A safety stop on a gym machine is a steel tube, 56 mm outside, sliding on a vertical rod, and its latch swings on this piece, which sticks out sideways. Measured from the tube's axis, a flat-bottomed pocket 30.3 mm across has its floor at 24 mm, and the latch takes up the space from 32 to 72 mm. The latch's two plates have 25.3 mm holes and must turn freely but not come off. Holding an overloaded bar at rest, the latch pulls across this piece with 3.1 kN, centred at 50 mm. We build 600 a year.

This is a short cantilever, turned from 30 mm S355 bar so that it can be welded to the tube. The 30 mm end drops into the pocket, which locates it square before welding, and carries on to 31.5 mm from the tube's axis as a shoulder for the latch.

From there a 25 mm neck runs 41 mm, 1 mm longer than the latch is wide, so a washer screwed on the end retains the latch without clamping it. The washer's M10 thread is 25 mm deep in the end face.

Bending peaks at the shoulder: 3.1 kN x 18.5 mm = 57 Nm, or about 37 MPa in the neck. The drilled hole ends 7 mm short of that point, so the section there is solid. The ends have 0.5 mm chamfers. The piece is powder-coated after welding, with the neck masked so that the latch still fits.

The part in FreeCAD (millimetres):

```python
"""Pivot. z = 0 is the 30 mm end, on the pocket's floor 24 mm from the tube's axis; z runs outward."""

import math
import FreeCAD as App
import Part
from FreeCAD import Vector

def tan(a): return math.tan(math.radians(a))


PLATE = 8
EDGE = 1
THREAD_L = 25
SIDE = 640
PIN_L = 24
ARM_X = 568
ARM_OUT = ARM_X + PIN_L + 2 * PLATE
END_PLAY = 1
SLIDER_D = 56
PIVOT_D, PIVOT_SINK, PIVOT_SEAT, PIVOT_X = 25, 4, 30, ARM_X - END_PLAY / 2
PIVOT_L, PIVOT_NECK = SIDE - SLIDER_D / 2 + PIVOT_SINK - PIVOT_X, ARM_OUT - ARM_X + END_PLAY


def blind(d, depth):
    """A drilled hole down from z = 0, with the drill's point."""
    point = d / 2 / tan(59)
    return Part.makeCylinder(d / 2, depth, Vector(0, 0, -depth)).fuse(
        Part.makeCone(0, d / 2, point, Vector(0, 0, -depth - point))
    )


def tapped(d, pitch):
    """A blind thread down from z = 0, drilled four pitches deeper."""
    thread = Part.makeCylinder(d / 2, THREAD_L, Vector(0, 0, -THREAD_L))
    return thread.fuse(blind(d - pitch, THREAD_L + 4 * pitch)).removeSplitter()


seat = Part.makeCylinder(PIVOT_SEAT / 2, PIVOT_L - PIVOT_NECK)
neck = Part.makeCylinder(PIVOT_D / 2, PIVOT_NECK, Vector(0, 0, PIVOT_L - PIVOT_NECK))
pivot = seat.fuse(neck).removeSplitter().Solids[0]

end_edges = [
    e for e in pivot.Edges
    if any(abs(e.CenterOfMass.z - z) < 1e-6 for z in (0, PIVOT_L))
]
pivot = pivot.makeChamfer(EDGE / 2, end_edges)
pivot = pivot.cut(tapped(10, 1.5).translated(Vector(0, 0, PIVOT_L)))

result = pivot
Part.show(result)
```
